Please design the coloured side panel for a robot's white column. It is there for looks: a smooth blue field on each side, 10 a year in all. It lies on a painted aluminium cover of 1.5 mm sheet that should not be drilled. The cover's flat side is 180 mm from front to back and 1,016 mm high; in front it turns into a 10 mm corner radius, at the rear into one of 50 mm. For service a shell is slid up the column, and its opening passes 21 mm from the cover's side. On one side a thin cloth is later glued over the panel's rear edge and on round the corner, so that edge must not make a high step. People touch and wipe the panel. Indoors, no load.

With no load, what counts is colour, flatness and a low edge. Acrylic sheet is coloured right through, so the panel needs no paint and a scratch stays blue. At ten a year it is cut by laser, with no tool.

I make it 1 mm thick. That is a small step for the cloth to cross at the rear, and it leaves 20 mm to the shell as it slides past. The cover behind supports it over its whole area, so it needs no stiffness of its own, and adhesive holds it without holes.

It measures 160 × 972 mm. Its rear edge can lie where the 50 mm radius begins, so the cloth runs smoothly from panel to corner; 20 mm of white then remains in front. In height, 44 mm of the flat stays free for margins at foot and top. The corners have a 1.5 mm radius, so that they neither prick nor chip.

The part in CadQuery (millimetres):

```python
"""Column panel."""

import cadquery as cq

BLUE_PANEL = (160, 972, 1)

result = (
    cq.Workplane("XY")
    .box(*BLUE_PANEL, centered=(True, True, False))
    .edges("|Z")
    .fillet(1.5)
)
```
